Design the piece that guides one end of a horizontal beam up and down a column under water. There are two in a scanner, 200 a year, and one design should serve both ends.

Zero is the column's axis, at the top face of the beam's end block. The column is 17.95 in diameter. The end block has a 22 mm bore round it and four M3 screws coming up, at 11 to the sides and 10 to front and rear. A lower bush sits in the beam, its middle at −23. You hold the upper one: acetal, 22 outside, 14 long, with a flange 24 × 2 on top that must stay below 82. Round its middle runs a groove, 3.4 wide and 0.5 deep, for the tip of a set screw. A 6 mm belt runs up 14 behind the axis; a clamp plate, centred 22 up, grips it with two M3 screws, 10 to each side. Up to 25 N hangs here, about 25 in front of the column. A motor can leaves 18 free in front.

Height is what makes the beam run true, so I use nearly all that the travel allows. The block is 79 tall, which puts the upper bush's middle at 72, 95 above the lower one. The belt lifts 14 behind the axis and the weight hangs 25 in front, so each bush takes about 25 × 39 / 95 = 10 N.

It is milled from square 316 bar, 30 × 28. The rear face lies 14 behind the axis, so the belt is clamped straight against it, with two M3 threads. A 22 mm spigot, 2 long, centres the block on the beam, and four threads in its base take the screws.

The bore is 19 and clears the column; only the bush touches it. The bush is pressed into a 22 mm seat at the top, and an M3 set screw from the side keeps it from walking out.

The part in build123d (millimetres):

```python
"""Slider."""

from build123d import *

column_bore = 18
column_seat = 22
bush_l = 14
slider_w, slider_d, slider_h, slider_holes = 30, 28, 79, [(x, y) for x in (-11, 11) for y in (-10, 10)]
slider_spigot = 2
clamp_h = 22
clamp_holes = 10
PITCH = {2.5: 0.45, 3: 0.5, 4: 0.7, 5: 0.8, 6: 1, 8: 1.25}
X, Y, Z = Vector(1, 0, 0), Vector(0, 1, 0), Vector(0, 0, 1)
CUT, SIDES = Mode.SUBTRACT, (-1, 1)


def span(size, middle=0):
    return middle - size / 2, middle + size / 2


def on(point, way=Z, side=None):
    """The place at point with its z along way and its x along side."""
    return Location(Plane(point, side, way) if side else Plane(point, z_dir=way))


def block(xs, ys, zs, r=0, along="Z", mode=Mode.ADD):
    """An extruded rectangle, with corners of radius r along one axis."""
    plane, us, vs, ws = {"X": (Plane.YZ, ys, zs, xs), "Y": (Plane.ZX, zs, xs, ys), "Z": (Plane.XY, xs, ys, zs)}[along]
    with BuildSketch(plane.offset(min(ws))) as outline:
        with Locations((sum(us) / 2, sum(vs) / 2)):
            size = abs(us[1] - us[0]), abs(vs[1] - vs[0])
            RectangleRounded(*size, r) if r else Rectangle(*size)
    extrude(outline.sketch, abs(ws[1] - ws[0]), dir=plane.z_dir, mode=mode)


def boss(d, point, way, length, mode=Mode.ADD):
    with Locations(on(point, way)):
        Cylinder(d / 2, length, align=(Align.CENTER, Align.CENTER, Align.MIN), mode=mode)


def hole(d, point, way, depth, lead=0):
    """A hole from point along way, with a lead-in chamfer at its mouth."""
    boss(d, point, way, depth, CUT)
    if lead:
        with Locations(on(point, way)):
            Cone(d / 2 + lead, d / 2, lead, align=(Align.CENTER, Align.CENTER, Align.MIN), mode=CUT)


def tapped(size, point, way, depth):
    """A blind thread, drilled three pitches deeper."""
    hole(size, point, way, depth)
    hole(size - PITCH[size], point, way, depth + 3 * PITCH[size])


with BuildPart() as part:
    block(span(slider_w), span(slider_d), (0, slider_h))
    boss(column_seat - 0.03, (0, 0, 0), -Z, slider_spigot)
    hole(column_bore + 1, (0, 0, -slider_spigot), Z, slider_spigot + slider_h)
    hole(column_seat, (0, 0, slider_h), -Z, bush_l + 1, 0.4)
    hole(3, (0, 0, slider_h - bush_l / 2), X, slider_w / 2)
    for x, y in slider_holes:
        tapped(3, (x, y, 0), Z, 9)
    for s in SIDES:
        tapped(3, (s * clamp_holes, slider_d / 2, clamp_h), -Y, 5.5)

result = part.part
```
